We need one open rectangular frame for a toy tower crane on an 8 mm grid. It will be tower segment, jib root, mast head and winch bearing, so 280,000 a year.

Measure from its centre. The outer hole lines lie at ±24 mm lengthwise and ±16 mm across.
- Snap pins enter the ends lengthwise at 0 and ±8 mm.
- They enter the long sides crosswise at 0 and ±16 mm.
- They enter the face of the long sides at ±8 and ±24 mm.

Pins are 4.92 mm with 5.9 mm collars, 0.8 mm deep on each side, and 5.5 mm barbs that catch 7 mm in from the face they enter.

As winch bearing it surrounds a block 23.8 mm tall and two beams that reach ±19.9 mm lengthwise. Neighbouring members on the grid are 7.8 mm thick.

In the tower a frame takes 0.28 N m of bending. Children build with it indoors.

The pins come from three directions, so every rail has to be a full 7.8 mm beam. That gives 55.8 x 39.8 mm outside and a window of about 40.3 x 24.3 mm, which clears the winch block and its beams.

At 280,000 a year it is injection moulded in ABS. Two plates form the face holes, and four side slides form the holes that lie in the frame's plane. A face hole widens from its middle both ways; a hole like that would hold a slide, as it is 0.065 mm wider in diameter at the window than at the middle of the rail. So the slides' holes widen only outward, and their inner half runs straight at 4.9 mm.

Holes are 4.9 mm with 6.2 mm counterbores. On the long rails, face holes and side holes alternate, so no two cross. Inside the window a slide can't form a counterbore, so open channels 0.8 mm deep do that job, and the plates draw them.

Bending is easy: 0.28 N m over rails 32 mm apart is 9 N in each. Pockets between the holes keep the walls even, so the long rails don't sink. Without one between a corner hole and the end hole beside it, lumps over 3.5 mm thick would stay there, next to walls of 1.6 mm, and could sink. So each of these four places has a pocket from both faces, 4 mm wide and 2.6 mm deep, that leaves 1 mm of wall round either hole. Faces have 0.6 degrees of draft from the middle plane.

CAD program (build123d, mm):

```python
"""Frame."""

import math
from functools import cache
from build123d import *

M = 8  # hole pitch
BEAM_T = 7.8
HOLE = 4.9
CBORE, CBORE_H = 6.2, 0.8
POCKET_L, POCKET_W, POCKET_H, HOLE_RING = 2.8, 5.4, 3, 6.9
DRAFT = 0.6
LEAN = math.tan(math.radians(DRAFT))
PLAY = 0.1  # at each end of a pin or sleeve, and twice this at each end of an axle
FRAME_FACE_HOLES = (-3, -1, 1, 3)
FRAME_SIDE_HOLES = (-2, 0, 2)
X = Vector(1, 0, 0)
Y = Vector(0, 1, 0)
CUT = Mode.SUBTRACT
BOTH_FACES = Plane.XY.offset(-BEAM_T / 2), Plane.XY.offset(BEAM_T / 2).reverse()


def section(*points, plane=Plane.XZ):
    with BuildSketch(plane) as sketch:
        Polygon(*points, align=None)
    return sketch.sketch


@cache
def pin_hole(length=BEAM_T, slide=False):
    """The kit's pin hole along z, counterbored at both ends for collars and barbs. A slide's hole runs straight below z = 0, so that the slide draws toward +z."""
    land = length / 2 - CBORE_H
    half = [(HOLE / 2 + land * LEAN, land), (CBORE / 2, land), (CBORE / 2 + LEAN, land + 1), (0, land + 1)]
    back = [(0, -land - 1), (HOLE / 2, -land - 1)] if slide else [(r, -z) for r, z in reversed(half)]
    with BuildPart() as hole:
        revolve(section(*back, (HOLE / 2, 0), *half))
    return hole.part


@cache
def pocket(reach=POCKET_L / 2, width=POCKET_W, depth=POCKET_H, faces=2):
    """The coring between a hole at x = -M/2 and the next; a shorter reach stops it before a hole that crosses."""
    whole = reach == POCKET_L / 2
    with BuildPart() as room:
        with BuildSketch(Plane.XY.offset(-BEAM_T / 2)):
            with Locations((-POCKET_L / 2, 0)):
                Rectangle(POCKET_L / 2 + reach, width, align=(Align.MIN, Align.CENTER))
            with Locations([(-M / 2, 0), (M / 2, 0)][: 1 + whole]):
                Circle(HOLE_RING / 2, mode=CUT)
        extrude(amount=depth, taper=DRAFT)
        with BuildSketch(Plane.XY.offset(-BEAM_T / 2)):
            with Locations((-M / 2, 0)):
                Rectangle(M if whole else M / 2 + reach, width, align=(Align.MIN, Align.CENTER))
        extrude(amount=CBORE_H, taper=DRAFT)
        if faces == 2:
            mirror(about=Plane.XY)
    return room.part


def half_pocket():
    return pocket(reach=0.6, width=4.6, depth=2.6)


length = 7
side_holes = FRAME_SIDE_HOLES

with BuildPart() as body:
    with BuildSketch():
        RectangleRounded(6 * M + BEAM_T, 4 * M + BEAM_T, BEAM_T / 2)
        if length > 7:
            with GridLocations(M, 4 * M, 1, 2):
                RectangleRounded(length * M - 2 * PLAY, BEAM_T, 2)
    extrude(amount=BEAM_T / 2, both=True, taper=DRAFT)
    with BuildSketch(*BOTH_FACES):
        Rectangle(6 * M - BEAM_T + 0.1, 4 * M - BEAM_T + 0.1)
        with Locations([(k * M, 0) for k in side_holes]):
            Rectangle(CBORE + 0.2, 4 * M - BEAM_T + 2 * CBORE_H + 0.1)
        Rectangle(6 * M - BEAM_T + 2 * CBORE_H + 0.1, 2 * M + CBORE + 0.2)
    extrude(amount=BEAM_T / 2, taper=DRAFT, mode=CUT)
    rails = (-2 * M, 2 * M)
    with Locations([(k * M, y) for k in FRAME_FACE_HOLES for y in rails]):
        add(pin_hole(), mode=CUT)
    for side in (1, -1):  # the slides draw outward; the window's channels take collars and barbs
        with Locations([(k * M, side * 2 * M) for k in side_holes]):
            add(pin_hole(slide=True), rotation=(-90 * side, 0, 0), mode=CUT)
        with Locations([(side * 3 * M, k * M) for k in (-1, 0, 1)]):
            add(pin_hole(slide=True), rotation=(0, 90 * side, 0), mode=CUT)
    for way, angle in ((1, 0), (-1, 180)):
        with Locations([((k + way / 2) * M, y) for k in FRAME_FACE_HOLES if k + way in side_holes for y in rails]):
            add(half_pocket(), rotation=(0, 0, angle), mode=CUT)
    for side in (1, -1):  # from each corner hole toward the end hole; narrower, to clear the long rail's pocket
        with Locations([(x * M, side * 1.5 * M) for x in (-3, 3)]):
            add(pocket(reach=0.6, width=4, depth=2.6), rotation=(0, 0, -90 * side), mode=CUT)
    with Locations([Location(Plane((side * 3 * M, y, 0), Y, -side * X)) for side in (1, -1) for y in (-M / 2, M / 2)]):
        add(pocket(depth=5, faces=1), mode=CUT)

result = body.part
```
